Upper shell of the round head from which a hospital robot blows peroxide vapour. Datum: head axis, z = 0 on the upper face of a light ring, 335 mm outside and 294 mm inside, to which the shell is bonded.
- Six nozzles, 60° apart, the first to the front. Their axes pass through radius 123.5 mm at z = 51.8 mm and rise outward at 54° to the horizontal.
- Each nozzle has a 34.5 mm body and a 47 mm rim, which seats 2.5 mm further out along the axis. It screws onto a fixed tube that may stand 3 mm off its true place. No gap may show.
- The nozzles are all that holds the shell down.
- A domed cap, 154 mm across, sits on top at z = 72.5 mm. A flat antenna, 46 mm across, sticks under the shell there and must send through it.
- Vapour in the nozzles is at 75 °C.
- Smooth and easy to wipe; 120 a year.

The antenna rules out metal, and 120 a year won't pay for an injection tool. I form the shell from ABS sheet, 3 mm in the finished wall, over a mould pulled along the axis, and paint it.

The section is one arc from a rim of 169 mm radius to a flat of 79 mm radius, which carries the cap. Even at the rim the wall has about 27° of draft. The rim overlaps the light ring by 2 mm for the bond.

A nozzle can't seat on a curved wall, so each gets a raised pad, 62 mm across. The nozzles' axes lean 36° from the pull. With flanks at 45° the outer side of each pad keeps 9° of draft; much steeper ones would lock in the mould.

The holes are 40.5 mm, drilled in a jig. A 34.5 mm body can then float 3 mm any way, and the 47 mm rim still covers the hole. The air gap also keeps the hot nozzle body off the ABS, except where a tube stands the full 3 mm off. There, and under every rim, the ABS may come near 75 °C, still short of its softening at about 95 °C.

That float also sets the size of the pads. A 47 mm rim that stands 3 mm off needs a flat of 53 mm, and inside their 10 mm edge radius the pads have 53.7 mm. Pads of 54 mm would leave a flat of only 45.7 mm: the rim's edge would then hang 0.7 mm clear of the pad, and the gap would show. Toward the axis the pads' flanks end about 8 mm short of the flat that carries the cap.

CAD program (FreeCAD, mm):

```python
"""Head crown. z runs up from the floor, so the light ring's upper face, the brief's z = 0, is at 1272; the front is -y."""

import math
import FreeCAD as App
import Part
from FreeCAD import Vector


def sin(angle):
    return math.sin(math.radians(angle))


def tan(angle):
    return math.tan(math.radians(angle))


def cos(angle):
    return math.cos(math.radians(angle))


def turned(edges):
    """Revolves a closed profile in the xz plane about z."""
    return Part.Face(Part.Wire(edges)).revolve(Vector(0, 0, 0), Vector(0, 0, 1), 360)


def placed(piece, places):
    return [piece.transformed(place.toMatrix()) for place in places]


WALL = 3  # of the formed shell
BOND = 0.085
HEAD_R = 169
RING_Z = 1264
RING_T = 8
CROWN_Z, CROWN_FLAT, CROWN_BULGE = 1344.5, 79, (126, 1322)  # height of the shell's top, the radius of its flat, a point (radius, z) of its arc
NOZZLE_AT = (123.5, 1323.8)
NOZZLE_RISE = 54
PAD_D, PAD_H, PAD_DEPTH, PAD_R = 62, 2.5, 8, 10  # each stands on a raised pad, whose flank of 45 degrees runs down into the shell; its flat of 53.7 carries the rim over the whole float
NOZZLE_HOLE = 40.5
NOZZLES = [
    App.Placement(Vector(0, 0, 0), App.Rotation(Vector(0, 0, 1), 60 * k - 90))
    * App.Placement(Vector(NOZZLE_AT[0], 0, NOZZLE_AT[1]), App.Rotation(Vector(0, 1, 0), 90 - NOZZLE_RISE))
    for k in range(6)
]


def saucer(rim, bulge, flat, wall=0):
    """The solid under a ball-like arc from the rim to a flat, all (radius, z), less a wall; with a wall it runs on past the rim."""
    circle = Part.Circle(*[Vector(r, 0, z) for r, z in (rim, bulge, flat)])
    centre, radius = circle.Center, circle.Radius - wall
    levels = rim[1] - 2 * wall, bulge[1], flat[1] - wall
    points = [Vector(centre.x + math.sqrt(radius ** 2 - (z - centre.z) ** 2), 0, z) for z in levels]
    solid = turned([
        Part.Arc(*points).toShape(),
        Part.makePolygon([points[2], Vector(0, 0, levels[2]), Vector(0, 0, levels[0]), points[0]]),
    ])
    top_edges = [e for e in solid.Edges if isinstance(e.Curve, Part.Circle) and abs(e.CenterOfMass.z - levels[2]) < 0.01]
    return solid.makeFillet(5 - wall, top_edges)


def nozzle_pad(wall):
    top, r, high = PAD_H - wall, PAD_D / 2 - wall * tan(22.5), PAD_H + PAD_DEPTH
    round_r = PAD_R - wall
    x, z = r - round_r * tan(22.5), top - round_r  # centre of the rounding between flank and flat
    a, middle, b = [Vector(x + round_r * cos(angle), 0, z + round_r * sin(angle)) for angle in (45, 67.5, 90)]
    return turned([
        Part.Arc(a, middle, b).toShape(),
        Part.makePolygon([b, Vector(0, 0, top), Vector(0, 0, top - high), Vector(r + high, 0, top - high), a]),
    ])


def crown_skin(wall=0):
    shell = saucer((HEAD_R, RING_Z + RING_T), CROWN_BULGE, (CROWN_FLAT, CROWN_Z), wall)
    pads = placed(nozzle_pad(wall), NOZZLES)
    return shell.multiFuse(pads).removeSplitter()


shell = crown_skin().cut(crown_skin(WALL))

# the bond's gap above the light ring
side = 2 * HEAD_R + 20
crown = shell.cut(Part.makeBox(side, side, RING_T + BOND, Vector(-side / 2, -side / 2, RING_Z)))

hole = Part.makeCylinder(NOZZLE_HOLE / 2, 2 * WALL, Vector(0, 0, PAD_H - 2 * WALL))
for cutter in placed(hole, NOZZLES):
    crown = crown.cut(cutter)

result = crown.removeSplitter()
Part.show(result)
```
